- Frame of a plug-in electronics module that is lowered into a disk drawer and levered home.
- Datum: the module's middle (x across, y along); heights above the baseboard.
- Room: x ±13, y ±160.6, height up to 165.
- Board to carry: 300 mm long, upright, from height 16 to 141, its back at x -6.5, with 3.4 mm holes at y -130, 12 and 130, heights 27 and 133. Two tongues on its lower edge, y 5 to 89 on either side of the middle, reach down to height 3.5. A heat sink and chips stand on its +x face.
- Two sockets on the baseboard take the board's tongues: x -9.45 to -1.95, y 2.5 to 91.5 on either side of the middle, 11 mm high. The module must not go in turned round.
- Two levers swing on 3 mm pins at y ±149, height 157.3, and press down with 80 N each.
- A catch housing sits on top at the middle, held by two 2.2 mm screws at x ±6.7.
- Three light pipes, 2.4 mm, at x -4, y -112, -118 and -124.
- 8,000 a year.

The board needs a stiff back and a free front for its heat sink. So the tray is a tall back plate with a folded top and no front, in 1 mm galvanised sheet, 25 mm wide and 320.6 mm long. The top has a 12 mm lip on the open side too, which stiffens it against the levers.

Six 4.2 mm holes in the back take pressed-in standoffs, 6 mm long, that set the board's distance. At both ends the sheet rises into pairs of rounded ears for the lever pins, so each ear carries only 40 N. Feet 40 mm long close the bottom corners.

A tab 9 mm wide folds out under the board and points down to 1 mm above the baseboard. The right way round it passes beside the sockets. Turned round it lands on them, and the module stands 10 mm too high.

Laser cutting suits an outline with so many small features, and at 8,000 a year a die for it would be dear.

The model, in FreeCAD:

```python
"""Module tray. Its z = 0 is the drawer's underside, so heights are 7 mm (DECK) more than the brief's, which count from the baseboard's top."""

import FreeCAD as App
import Part
from FreeCAD import Vector

T = 1  # galvanised sheet; every inside bend radius is one thickness
CLINCH_HOLE = 4.2
PLAY = 0.3
BOARD_Z = 5
BOARD_T = 2
DECK = BOARD_Z + BOARD_T
MODULE_W = 25
MODULE_END = 160.3
MODULE_Z = 20
TRAY_TOP, TRAY_LIP_Z, TRAY_FLANGE = 161, 149, 142
HINGE_Y, HINGE_Z, HINGE_R, HINGE_D = 149, 164.3, 5, 3
CATCH_SCREW_X = 6.7
LAMP_XS, LAMP_YS = (-4,), (112, 118, 124)
CARD_Z = 23
CARD_SCREWS = [(y, z) for y in (-130, 12, 130) for z in (34, 140)]
KEY_X, KEY_W = 3, 9


def about(size, middle=0):
    return middle - size / 2, middle + size / 2


def block(xs, ys, zs):
    """A box between two x, two y and two z."""
    size = [abs(b - a) for a, b in (xs, ys, zs)]
    return Part.makeBox(*size, Vector(min(xs), min(ys), min(zs)))


def drill(normal, points, d, depth=8):
    """Tools for round holes, as deep on either side of the plane."""
    return [Part.makeCylinder(d / 2, depth, p - normal * (depth / 2), normal) for p in points]


def folded(y, outline, length):
    """Folded sheet, as wide on either side of y; its outline is a list of x, z and corner radius."""
    points = [Vector(px, y - length / 2, pz) for px, pz, r in outline]
    strip = Part.Face(Part.makePolygon(points + points[:1])).extrude(Vector(0, length, 0))
    for px, pz, r in outline:
        if r:
            corner = Vector(px, y, pz)
            edge = min(strip.Edges, key=lambda e: e.CenterOfMass.distanceToPoint(corner))
            strip = strip.makeFillet(r, [edge])
    return strip


x, top, key = (MODULE_W - T) / 2, TRAY_TOP - T / 2, CARD_Z - PLAY - T / 2
outer, inner = x + T / 2, x - T / 2

tray = folded(
    0,
    [
        (-outer, TRAY_LIP_Z, 0),
        (-outer, TRAY_TOP, 2 * T),
        (outer, TRAY_TOP, 2 * T),
        (outer, TRAY_LIP_Z, 0),
        (inner, TRAY_LIP_Z, 0),
        (inner, TRAY_TOP - T, T),
        (-inner, TRAY_TOP - T, T),
        (-inner, TRAY_LIP_Z, 0),
    ],
    2 * TRAY_FLANGE,
)
tray = tray.fuse(block(about(T, -x), about(2 * MODULE_END), (MODULE_Z + 2 * T, TRAY_LIP_Z)))

for end in (-1, 1):
    foot = folded(
        end * (MODULE_END - 20),
        [
            (-outer, MODULE_Z + 5, 0),
            (-outer, MODULE_Z, 2 * T),
            (outer, MODULE_Z, 0),
            (outer, MODULE_Z + T, 0),
            (-inner, MODULE_Z + T, T),
            (-inner, MODULE_Z + 5, 0),
        ],
        40,
    )
    tray = tray.fuse(foot)
    for side in (-1, 1):  # ears for the levers' pins
        face_x = side * x - T / 2
        y1, y2 = about(2 * HINGE_R, end * HINGE_Y)
        sides = Part.makePolygon(
            [
                Vector(face_x, y1, HINGE_Z),
                Vector(face_x, y1, TRAY_LIP_Z),
                Vector(face_x, y2, TRAY_LIP_Z),
                Vector(face_x, y2, HINGE_Z),
            ]
        )
        arc = Part.Arc(
            Vector(face_x, y2, HINGE_Z),
            Vector(face_x, end * HINGE_Y, HINGE_Z + HINGE_R),
            Vector(face_x, y1, HINGE_Z),
        ).toShape()
        eye = Part.Face(Part.Wire(sides.Edges + [arc])).extrude(Vector(T, 0, 0))
        ear = block(about(T, side * x), (end * TRAY_FLANGE, end * (HINGE_Y + HINGE_R)), (TRAY_LIP_Z, TRAY_TOP - 3))
        tray = tray.fuse(ear.fuse(eye))
    # clears the ridges of the grooved pin
    tray = tray.cut(drill(Vector(1, 0, 0), [Vector(0, end * HINGE_Y, HINGE_Z)], HINGE_D + 0.4, 2 * MODULE_W))

tray = tray.cut(block(about(8, -x), about(KEY_W + 2 * T), about(3 * T, CARD_Z)))
# a key: turned round, the module stands on its sockets
tray = tray.fuse(
    folded(
        0,
        [
            (-outer, CARD_Z + 3, 0),
            (-outer, key - T / 2, 2 * T),
            (KEY_X - T / 2, key - T / 2, T),
            (KEY_X - T / 2, DECK + T, 0),
            (KEY_X + T / 2, DECK + T, 0),
            (KEY_X + T / 2, key + T / 2, 2 * T),
            (-inner, key + T / 2, T),
            (-inner, CARD_Z + 3, 0),
        ],
        KEY_W,
    )
)
tray = tray.cut(drill(Vector(1, 0, 0), [Vector(-x, y, z) for y, z in CARD_SCREWS], CLINCH_HOLE))
top_holes = [Vector(side * CATCH_SCREW_X, 0, top) for side in (-1, 1)]
top_holes += [Vector(lx, -ly, top) for lx in LAMP_XS for ly in LAMP_YS]
tray = tray.cut(drill(Vector(0, 0, 1), top_holes, 2.4))

result = tray.removeSplitter()
Part.show(result)
```
